A small stand on a research vehicle's deck carries a satellite antenna and steadies the sensor mast through a brace. This part is its top member.

Taking the stand's centre as origin, with y across the vehicle:

- Two upright posts of 30 x 30 mm slotted profile stand below it at y = ±60 mm. Each has an M8 button-head screw in its upper end, with a 5 mm hex socket, to be tightened from above.
- The antenna's foot lies on top, held by M6 screws at y = ±27 mm.
- The brace's hinge is screwed to the side facing the mast, at y = 0, with one M6. In a hard stop it pushes or pulls with about 0.3 kN.
- Users must be able to shift the antenna sideways without drilling.
- Two a year.

Shifting the antenna without drilling calls for slots, so I cut this member from the same kind of 30 x 30 mm profile as the posts, in 6063-T6. Its four slots serve all neighbours. The lower one takes the posts' screw heads, the upper one the nuts of the antenna's foot, and a side one the nut of the brace's hinge.

The length is 150 mm, so the ends are flush with the posts' outer faces. The brace's 0.3 kN in the middle of a 120 mm span makes only 9 N m.

The screw heads sit hidden in the lower slot. Two 7 mm holes, drilled from top to bottom 15 mm from each end, let a hex key reach them; a 5 mm key is 5.8 mm across its corners. A saw cut and two holes are all the work.

The model, in CadQuery:

```python
"""Stand beam. It is drawn along z, from z = 0 at the stand's y = -75; x points up."""

import cadquery as cq

TAP_DRILL = {3: 2.5, 4: 3.3, 5: 4.2, 6: 5, 8: 6.8, 10: 8.5, 12: 10.2}
SIDES = (-1, 1)
PROFILE = 30
SLOT, SLOT_LIP, SLOT_DEPTH, KEY_HOLE = 8.2, 2.2, 9, 7  # a 5 mm key is 5.8 across its corners
STAND_Y = 60


def mirrored_in_y(points):
    return [*points, *((x, -y) for x, y in reversed(points) if y)]


STAND_BEAM_L = 2 * STAND_Y + PROFILE
length = STAND_BEAM_L
size = PROFILE
across_x = [STAND_BEAM_L / 2 + s * STAND_Y for s in SIDES]

half = size / 2
wide, floor = half - 6.75, half - SLOT_DEPTH
slot = mirrored_in_y([(half + 1, SLOT / 2), (half - SLOT_LIP, SLOT / 2), (half - SLOT_LIP, wide), (half - 5, wide), (floor, wide - 4)])

bar = (
    cq.Workplane("XY")
    .rect(size, size)
    .extrude(length)
    .edges("|Z")
    .fillet(2)
)

slot_cutter = cq.Workplane("XY").polyline(slot).close().extrude(length)
for angle in (0, 90, 180, 270):
    bar = bar.cut(slot_cutter.rotate((0, 0, 0), (0, 0, 1), angle))

end_holes = (
    cq.Workplane("XY")
    .circle(TAP_DRILL[8] / 2)
    .rarray(2 * (half - 3.4), 2 * (half - 3.4), 2, 2)
    .circle(3.6 / 2)
    .extrude(length)
)
key_holes = (
    cq.Workplane("YZ", origin=(-half, 0, 0))
    .pushPoints([(0, z) for z in across_x])
    .circle(KEY_HOLE / 2)
    .extrude(size)
)

result = bar.cut(end_holes).cut(key_holes)
```
